Each UV-C lamp on our robot stands in a quartz tube, 30 mm outside and 1,020 long. The tube rests in a holder at its foot. Its upper end passes through a 34 mm hole in an aluminium plate, 6 mm thick, and must be centred there without touching metal. That is your part: eight a robot, 3,200 a year.

The tube is pushed down through the part from above, and drawn out again when it is replaced. The plate rises up to about 1 mm against the tube as the mast warms, and the tube must not be lifted or squeezed by this. Tube and lamp weigh 0.5 kg together; driving shakes them sideways. The place is warm and lit by 254 nm light. Nothing else may be needed to keep the part in its hole.

Quartz needs a soft, warm-proof seat, and silicone is the rubber that best stands heat and UV-C together. At 3,200 a year a small compression mould is worth having.

The ring buttons into the plate: a groove 34 in diameter and 6 high fits the hole, between two lips 38 in diameter and 2 thick. The lips overlap the plate by 2 mm all round, little enough to be pressed through by hand.

Inside, the bore narrows from 32 mm at both mouths to a bead of 30.6 mm, only 1 mm high. The mouths guide the tube in. The bead clears it by 0.3 mm all round: the tube slides freely when the mast grows, stands within 0.3 mm of the middle and meets nothing but rubber when it shakes. A bead of 29.4 mm would grip the tube with 0.3 mm of squeeze on each side and damp its shaking, but it would not let the tube slide. That squeeze is 13% of the 2.3 mm of rubber there would be behind such a bead: in silicone of 50 Shore A (about 2 MPa) that is some 0.26 MPa, or 25 N over the 1 mm band, and at a friction of 0.5 it holds the tube with 12 N or more. Tube and lamp weigh only 5 N, so a gripping ring would lift the tube by nearly the whole 1 mm, and press it down again as the mast cools. The ring is the same from both faces, so it cannot be fitted wrongly.

The model, in build123d:

```python
"""Sleeve ring."""

from build123d import *

RING_HOLE, RING_D, RING_LIP, RING_MOUTH, RING_BEAD = 34, 38, 2, 32, 30.6  # the bead clears the 30 mm tube, so that it can slide
UPPER_PLATE_T = 6


def outline(corners):
    """A face through corners (x, y) or (x, y, radius)."""
    with BuildSketch() as s:
        area = sum(a[0] * b[1] - a[1] * b[0] for a, b in zip(corners, corners[1:] + corners[:1]))
        Polygon(*[c[:2] for c in corners[::1 if area > 0 else -1]], align=None)
        for c in corners:
            if len(c) > 2 and c[2]:
                fillet(s.vertices().sort_by_distance((*c[:2], 0))[0], c[2])
    return s.sketch


half = [(RING_BEAD / 2, 0.5), (RING_MOUTH / 2, UPPER_PLATE_T / 2 + RING_LIP), (RING_D / 2, UPPER_PLATE_T / 2 + RING_LIP, 0.5),
        (RING_D / 2, UPPER_PLATE_T / 2, 0.5), (RING_HOLE / 2, UPPER_PLATE_T / 2)]
with BuildPart() as p:
    revolve(Plane.XZ * outline(half + [(c[0], -c[1], *c[2:]) for c in half[::-1]]), Axis.Z)

result = p.part
```
